- Two sector arms mark the hole count on an indexing plate. This part closes their stack and passes a spring's force to a circlip, so that friction holds the arms where they are set.
- Datum: the top of the lower arm's hub, 34 mm in diameter, on a 22 mm spigot.
- The upper arm is a ring round that hub, its top also at the datum. It must not lift off when its set screw is slack.
- On the hub lies a wave washer, 27.6 mm outside and 23 mm inside, 1.4 mm high when fitted, 40 N.
- The circlip's underside is 3 mm above the datum.
- The crank handle passes no nearer than 21.4 mm to the axis.
- Turned by hand, in oil and chips. Quantity: 400 a year.

Only 3 mm lies between hub and circlip, and the wave washer needs 1.4 mm of it. So the cap is a cup: a 29 mm recess takes the washer, and 1.6 mm of steel remains above it to bear on the circlip.

The rim comes down to 0.4 mm above the hub. It does not touch, so all of the 40 N goes through the washer and the drag on the arms stays even. At 38 mm outside, the rim overlaps the upper arm by 2 mm all round and keeps it from lifting off. It also stays 2.4 mm inside the handle's path.

The bore is 22.25 mm, so the cap floats freely on the spigot. The top edge has a 1 mm chamfer, since fingers work next to it. It is a plain ring with light load, turned from free-cutting steel bar in two holdings.

The model, in build123d:

```python
"""Sector cap."""

from build123d import *

LEAD_IN = 0.5
SPIGOT_D = 22
WAVE_H, SECTOR_CAP_D, SECTOR_CAP_H = 1.4, 38, 3
CUT = Mode.SUBTRACT


class Turned(BasePartObject):
    """A half section of (diameter, z) corners, revolved about z; a third number chamfers its corner."""

    def __init__(self, *corners, mode=Mode.ADD):
        at, points = [Vector(c[0] / 2, c[1]) for c in corners], []
        for i, corner in enumerate(corners):
            ends = (at[i - 1], at[(i + 1) % len(at)])
            points += [at[i] + (end - at[i]).normalized() * corner[2] for end in ends] if any(corner[2:]) else [at[i]]
        with BuildPart() as solid:
            with BuildSketch(Plane.XZ):
                Polygon(*points, align=None)
            revolve(axis=Axis.Z)
        super().__init__(solid.part, mode=mode)


class Shaft(Turned):
    """Steps of (diameter, z at which it ends) from z = start, with both ends chamfered; the diameters in seats have a lead-in."""

    def __init__(self, start, *steps, bore=0, ends=(0.5, 0.5), seats=(), mode=Mode.ADD):
        starts = [start] + [z for _, z in steps]
        corners = [(d, z) for (d, end), begin in zip(steps, starts) for z in (begin, end)]
        between = [(d, z, LEAD_IN * (round(d) in seats and d == max(e for e, at in corners if at == z))) for d, z in corners[1:-1]]
        super().__init__((bore, start), (*corners[0], ends[0]), *between, (*corners[-1], ends[1]), (bore, starts[-1]), mode=mode)


def bore(d, start, end):
    Shaft(start, (d, end), ends=(0, 0), mode=CUT)


with BuildPart() as cap:
    Shaft(0.4, (SECTOR_CAP_D, SECTOR_CAP_H), bore=SPIGOT_D + 0.25, ends=(0, 1))
    bore(29, 0, WAVE_H)

result = cap.part
```
